Brackets for a brush head are screwed to the front wall of a closed robot box. This part gives their screws something to hold in.

- The wall is 2.5 mm weldable aluminium. The part sits behind it.
- Six M6 x 20 screws lie on one level line, at ±25, ±60 and ±110 mm from the middle.
- The bracket feet outside are 8.5 mm thick.
- Screws are tightened to about 6 kN each. When the brush catches, the worst screw sees about 750 N.
- They are driven from outside after the box is closed, and must come out again for service with nobody holding anything inside.
- Side walls stand at ±137 mm; behind the wall 30 mm are free.
- One per robot, 200 robots a year.

The tightening force decides this part, not the brush. In the 2.5 mm wall alone, 6 kN would act on about 35 mm² of thread, or 170 MPa in shear, which strips a soft sheet alloy. The screw passes 8.5 mm of foot and 2.5 mm of wall, which leaves 9 mm. Over that length the thread has about 127 mm² and the shear falls to 47 MPa.

A bar 10 mm thick uses all of those 9 mm. It is 6061-T6 flat bar, 25 mm wide, sawn to 244 mm, and it welds to the wall. Once welded it cannot turn or drop when the screws come out.

One bar for all six threads keeps their spacing right from a single drilling jig, and it ties the bracket points together across the wall. It reaches 12 mm past the outermost screws and stays clear of the side walls.

The model, in CadQuery:

```python
"""Nut bar."""

import cadquery as cq

SIDES = (-1, 1)  # right, left
MOUNT_PITCH = 50
ARM_Y = 85
ARM_HOLES = [s * ARM_Y + k * MOUNT_PITCH / 2 for s in SIDES for k in SIDES]
MOUNT_HOLES = ARM_HOLES + [k * MOUNT_PITCH / 2 for k in SIDES]
NUT_BAR = (244, 25, 10)

result = (
    cq.Workplane("XY")
    .box(*NUT_BAR, centered=(True, True, False))
    .faces(">Z")
    .workplane(origin=(0, 0, 0))
    .pushPoints([(y, 0) for y in MOUNT_HOLES])
    .hole(2 * 3)
)
```
